- Closes the open end of a hydraulic jack that steadies a drilling machine, and guides its 80 mm ram.
- Datum: the seat at the barrel's end, with z positive outward.
- Barrel: external thread 130 × 2 from z −14 to −41, then a 125.9 mm nose that carries an O-ring at z −9 to −5 and ends at z −1, under a 1 mm shim.
- At full stroke the middle of the piston is at z −23, and the foot's ball centre at z 645.
- Side load at the ball: 13 kN, an eighth of the 105 kN drilling pull.
- Oil at 21 MPa on the ram's side, through an M16 × 1.5 port to ISO 9974. The stalled piston pushes outward with 199 kN.
- The assembled jack passes through a 150 mm hole.
- Mud and rock dust. 240 a year.

Side load decides the length. At full stroke the ram is held only by the piston and the gland, so the outer guides must lie far from the piston. I make the gland 150 mm long beyond its seat, with guide grooves starting at z 22, 92 and 112. The outer pair then carries 13 × 668 / 132 = 66 kN. On two 15 mm strips round an 80 mm ram that is 27 MPa.

The bore is 80.3 mm, so the strips touch the ram and the iron doesn't. A pressure seal and a wiper follow towards the mouth.

A 146 mm outside leaves 8 mm of wall over the thread and still passes the 150 mm hole. The port enters at z 12, inside the first guide. Three blind holes take a pin spanner.

Everything but the port and spanner holes is round, so it is turned from ductile iron.

The model, in CadQuery:

```python
"""Floor jack gland."""

import cadquery as cq


PORT = 16
SPOT_D = 23
SPOT = 2
SPANNER_HOLE = (8.5, 8)
SPANNER_ANGLES = (60, 180, 300)
JACK = (110, 130, 80)
GLAND_LAP = 37
GLAND_WALL = 8
SEAL_W = 8
SEAL_H = 5
GLAND_PORT_Z = 12
RING_W = 15
RING_H = 1.5
RING_Z = 22
RING_GAP = 0.3
WIPER_W, WIPER_H, WIPER_BACK, SEAL_BACK = 5, 4, 8, 20  # wiper and seal start so far behind a gland's mouth
ROD_RELIEF = 1
FLOOR_GLAND_T, FLOOR_RING_ZS = 150, (RING_Z, 92, 112)  # a long guide takes the drilling's side load


def groove(d, root, z, width):
    """The corners of a groove in a half section, from z upward."""
    return [(d, z), (root, z), (root, z + width), (d, z + width)]


def rod_way(rod, length, rings):
    """A gland's bore up to its mouth: guide rings, pressure seal and wiper."""
    d = rod + RING_GAP
    return [
        (rod + ROD_RELIEF, RING_Z - 3),
        (d, RING_Z - 2),
        *[c for z in rings for c in groove(d, rod + 2 * RING_H, z, RING_W)],
        *groove(d, rod + 2 * SEAL_H, length - SEAL_BACK, SEAL_W),
        *groove(d, rod + 2 * WIPER_H, length - WIPER_BACK, WIPER_W),
        (d, length - 0.5),
        (d + 1, length),
    ]


def gland(d, rod, length, rings):
    outside = d + 2 * GLAND_WALL
    # half section as (diameter, z), chamfers included
    corners = [
        (d, -GLAND_LAP),
        (d, -18),
        (d + 1, -18),
        (d + 1, -12),
        (d - 3, -12),
        (d - 4, -11.5),
        (d - 4, 0),
        (rod + ROD_RELIEF, 0),
        *rod_way(rod, length, rings),
        (outside - 6, length),
        (outside, length - 3),
        (outside, -GLAND_LAP + 1),
        (outside - 2, -GLAND_LAP),
    ]
    body = (
        cq.Workplane("XZ")
        .polyline([(dia / 2, z) for dia, z in corners])
        .close()
        .revolve(360, (0, 0, 0), (0, 1, 0))
    )

    # oil port with its spot face
    side = cq.Workplane("YZ", origin=(outside / 2, 0, GLAND_PORT_Z))
    body = body.cut(side.circle(SPOT_D / 2).extrude(-SPOT))
    body = body.cut(side.circle(PORT / 2).extrude(-outside / 2))

    # spanner holes
    hole_d, hole_depth = SPANNER_HOLE
    spanner_hole = side.circle(hole_d / 2).extrude(-hole_depth)
    for angle in SPANNER_ANGLES:
        body = body.cut(spanner_hole.rotate((0, 0, 0), (0, 0, 1), angle))
    return body


result = gland(*JACK[1:], length=FLOOR_GLAND_T, rings=FLOOR_RING_ZS)
```
